On the side of the robot's elbow is an opening where the cable harness arrives and fans out to a connector and into the housing. It needs a cover that keeps out dust and splashes, survives knocks and spatter, and carries the harness's conduit elbow.

Take the centre of the housing's joint face as origin. The face is 146 x 162 mm with 42 mm corners, and its opening is 118 x 134. It has M5 threads at (±65, ±29) and (0, ±73). A rubber gasket, 0.8 mm thick when squeezed, lies on it. The connector stands 4 mm out of the face at (-6, -31).

The conduit elbow sits at (5, -13), parallel to the joint and 55 to 80 mm from it, so that the leads can bend. Its flange is 58 mm square, turned by 45°, with four M4 screws on a 46 mm square. The harness's plug, 38 mm across its corners, must pass there. We make 300 robots a year.

A deep, closed shell at 300 a year suits a sand casting. A356 is light on a moving arm and stands spatter better than plastic. The outside leans by 4° and the inside by 3°, so the pattern draws. The outer edges are rounded by 32 mm, so that nothing catches on them.

The wall is 13 mm wide at the joint. This gives the gasket a broad land and encloses the M5 screws, which stand 8 mm in from the edge. Their heads sit in seats 34 mm above the joint, open to the side, so the screws need not run the dome's full height.

The roof is 5 mm thick. A raised pad adds 3 mm under the conduit elbow, which gives the M4 threads 8 mm of metal and a flat, milled seat 67 mm from the housing. The hole is 42 mm, to pass the 38 mm plug. Joint, pad and screw seats are the only faces that need milling.

The model, in CadQuery:

```python
"""Side dome. The centre of the housing's joint face lies at (-185, 112, 189) here; +Y points out of the face, and the brief's pairs run along X and Z from there."""

import math
import cadquery as cq

STOCK = 3  # on cast faces that are machined
GASKET_GAP = 0.8
ARM_PORT_D, PORT_FLANGE = 42, (58, 46)  # the elbows' flange and its screws
COLLAR, COLLAR_Y, DOME_Y = (-258, -112, 108, 270, 42), 112, 176
GLAND_AT = (-180, 176)  # the conduit elbow
GLAND_Y, GLAND_TURN = DOME_Y + 3, 45  # its pad on the dome; the hole there and the lower arm's ports pass the wrist connector's plug
DOME_JOINT = COLLAR_Y + GASKET_GAP
SCREW_SEAT_Y = COLLAR_Y + 35

U0, U1, V0, V1, CORNER = COLLAR
CENTRE = ((U0 + U1) / 2, (V0 + V1) / 2)
WIDTH, HEIGHT = U1 - U0, V1 - V0


def plane_at(level, at=CENTRE):
    """A workplane that faces +Y; its own x runs along Z and its own y along X."""
    return cq.Workplane("ZX", origin=(at[0], level, at[1]))


def drafted(parting, end, at, size, r, draft, turn=0):
    """A cast boss: full size at the parting, leaning in toward the end."""
    lean = (end - parting) * math.tan(math.radians(draft))
    foot = cq.Sketch().rect(size[0], size[1], turn).vertices().fillet(r)
    top = cq.Sketch().rect(size[0] - 2 * lean, size[1] - 2 * lean, turn).vertices().fillet(r - lean)
    return (
        plane_at(parting, at)
        .placeSketch(foot, top.moved(cq.Location(cq.Vector(0, 0, end - parting))))
        .loft(ruled=True)
    )


# Dome skin, with the pad of the conduit gland
skin = drafted(DOME_JOINT - STOCK, DOME_Y, CENTRE, (HEIGHT, WIDTH), CORNER, 4).faces(">Y").edges().fillet(32)
flange = PORT_FLANGE[0] + 2
pad = drafted(DOME_Y - 4, GLAND_Y + STOCK, GLAND_AT, (flange, flange), 8, 4, GLAND_TURN)

# Dome room
room = (
    drafted(DOME_JOINT - STOCK - 1, DOME_Y - 5, CENTRE, (HEIGHT - 26, WIDTH - 26), CORNER - 13, 3)
    .faces(">Y").edges().fillet(22)
)
dome = skin.union(pad).cut(room)

# Joint face and seat of the conduit gland
dome = dome.intersect(plane_at(DOME_JOINT).rect(HEIGHT + 40, WIDTH + 40).extrude(GLAND_Y - DOME_JOINT))

# Hole for the harness and its plugs
dome = dome.cut(plane_at(GLAND_Y, GLAND_AT).circle(ARM_PORT_D / 2).extrude(-12))

# Conduit gland
dome = dome.cut(
    plane_at(GLAND_Y, GLAND_AT)
    .polarArray(PORT_FLANGE[1] / math.sqrt(2), 0, 360, 4)
    .circle(4 / 2)
    .extrude(-9.5)
)

# Seats of the dome screws, open toward the edge
seat_d = 8.5 + 2 * 0.8
seat_depth = DOME_Y - 3 - SCREW_SEAT_Y
side_seats = (
    plane_at(SCREW_SEAT_Y)
    .rarray(58, WIDTH - 16 + 10, 2, 2)
    .slot2D(10 + seat_d, seat_d, 90)
    .extrude(seat_depth)
)
end_seats = (
    plane_at(SCREW_SEAT_Y)
    .rarray(HEIGHT - 16 + 10, 1, 2, 1)
    .slot2D(10 + seat_d, seat_d)
    .extrude(seat_depth)
)
dome = dome.cut(side_seats).cut(end_seats)

# Dome screws
screw_depth = SCREW_SEAT_Y - DOME_JOINT + 0.5
side_holes = plane_at(SCREW_SEAT_Y).rarray(58, WIDTH - 16, 2, 2).circle(5.5 / 2).extrude(-screw_depth)
end_holes = plane_at(SCREW_SEAT_Y).rarray(HEIGHT - 16, 1, 2, 1).circle(5.5 / 2).extrude(-screw_depth)
dome = dome.cut(side_holes).cut(end_holes)

result = dome
```
